- Two per robot, 100 a year.
- It holds a humanoid's shoulder drive housing between the front and back sheets of the chest.
- Datum: the drive's axis, and the face that the housing's flange rests on.
- Housing: 110 mm flange, 90 mm spigot 3 mm long, four M4 screws on a 100 mm circle at 45° to the sheets. The 84 mm drive and its cables reach through behind the flange.
- Chest sheets: 114 mm apart, each with two M4 screws 44 mm either side of the axis, 4 mm behind the datum face.
- Load: 70 N m about the drive's axis, or 70 N m of tilt from the outstretched arm.
- Indoors, dry.

The drive has to pass through, so the plate is really a frame round a 90 mm hole. I mill it from 8 mm 6061, 110 x 114 mm. That leaves 10 mm beside the bore and 12 mm toward the sheets, and backs the whole housing flange.

The bore locates the spigot, so the screws only clamp. Under tilt, two screws on each side 71 mm apart share 70 / 0.071 = 990 N, or about 500 N each. Torque about the axis goes into the sheets as 70 / 0.114 = 614 N a side, 307 N a screw.

The sheets' screws enter the plate's edges at mid-thickness, 12 mm deep. At 44 mm from the axis they lie in the corners, where the round bore leaves the most metal. A jig sets them, because both sheets have to line up.

The part in OpenSCAD (millimetres):

```openscad
// Shoulder plate.

$fn = 96;

eps = 0.01;

LEAD = 0.5;
FRAME_PLATE = 8;
CHEST_Y = 57;
BARREL_D = 90;
BARREL_CIRCLE = 100;
BARREL_ANGLES = [45, 135, 225, 315];
SHOULDER_PLATE_HALF = 55;
SHOULDER_PLATE_SCREWS = [-44, 44];

// A seat that goes down through the plate from z = 0, with its lead-in.
module bore(d, depth, lead = LEAD) {
    rotate_extrude($fn = 288)
        polygon([
            [0, -depth - eps],
            [d / 2, -depth - eps],
            [d / 2, -lead],
            [d / 2 + lead + eps, eps],
            [0, eps]
        ]);
}

// M4 holes in the front and back edges of a plate that lies between two sheets.
module edge_holes(y, xs, z, depth = 12) {
    for (way = [-1, 1], x = xs)
        translate([x, way * y, z])
            rotate([way * 90, 0, 0])
                translate([0, 0, -eps])
                    cylinder(d = 4, h = depth + eps);
}

difference() {
    translate([0, 0, -FRAME_PLATE])
        linear_extrude(FRAME_PLATE)
            offset(r = 3) offset(delta = -3)
                square([2 * SHOULDER_PLATE_HALF, 2 * CHEST_Y], center = true);

    bore(BARREL_D, FRAME_PLATE);

    for (a = BARREL_ANGLES)
        rotate([0, 0, a])
            translate([BARREL_CIRCLE / 2, 0, -FRAME_PLATE - eps])
                cylinder(d = 4, h = FRAME_PLATE + 2 * eps);

    edge_holes(CHEST_Y, SHOULDER_PLATE_SCREWS, -FRAME_PLATE / 2);
}
```
